Please design the bush that centres the measuring piston of an air-displacement pipetting head. The piston is ground stainless steel, 6 mm in diameter, and slides 46 mm through a fixed O-ring. It can float sideways at its drive, so the bush alone sets its position and sees little side load.

Heights count down from the top face of the aluminium cylinder block:
- 0 to 5 mm: the bush's seat, 10 mm in diameter.
- 5 to 6.7 mm: the O-ring's seat, 8.5 mm in diameter, for a 1.5 mm cord. The bush forms its upper wall.
- Below that: a 6.8 mm bore.

A flat plate with a 6.8 mm hole is screwed onto the top face and covers the seat.

The O-ring's squeeze must stay between 10 and 20% all the way round, or dosing suffers. The head works in room air at 5 to 40 °C and this area is never autoclaved. Quantity: 200 a year, one per machine.

The seal sets the accuracy. With the piston central, the O-ring's gap is (8.5 - 6)/2 = 1.25 mm, a squeeze of 17%. Guided only by the 6.8 mm holes, the piston could shift 0.4 mm. The gap on one side would then be 1.65 mm, more than the 1.5 mm cord, and it would leak.

So the bush has a 6.03 mm bore and a 9.97 mm outside. The two clearances together let the piston shift 0.03 mm, which keeps the squeeze between about 15 and 19%. Any runout between bore and outside would add to that shift, so the bush is turned, reamed and parted in one chucking.

Acetal slides well on steel and won't score the ground surface that seals. From 20 to 40 °C its outside grows about 0.02 mm, so it still fits the seat.

The length is 5 mm, the full depth of the seat. The plate above keeps the bush in, and its flat lower face closes the O-ring's seat.

The part in build123d (millimetres):

```python
"""Guide bush. z = 0 is its lower face, 5 mm below the block's top face, and z points up."""

from build123d import *

GUIDE_SEAT, GUIDE_PLAY = (10, 5), 0.03  # the bush that centres the piston in its seal
PISTON_D = 6


def turned(*outline):
    """A round piece from its (diameter, height) corners."""
    with BuildPart() as piece:
        with BuildSketch(Plane.XZ):
            Polygon(*[(d / 2, z) for d, z in outline], align=None)
        revolve(axis=Axis.Z)
    return piece.part


outside = GUIDE_SEAT[0] - GUIDE_PLAY
bore = PISTON_D + GUIDE_PLAY
length = GUIDE_SEAT[1]

result = turned((bore, 0), (outside, 0), (outside, length), (bore, length))
```
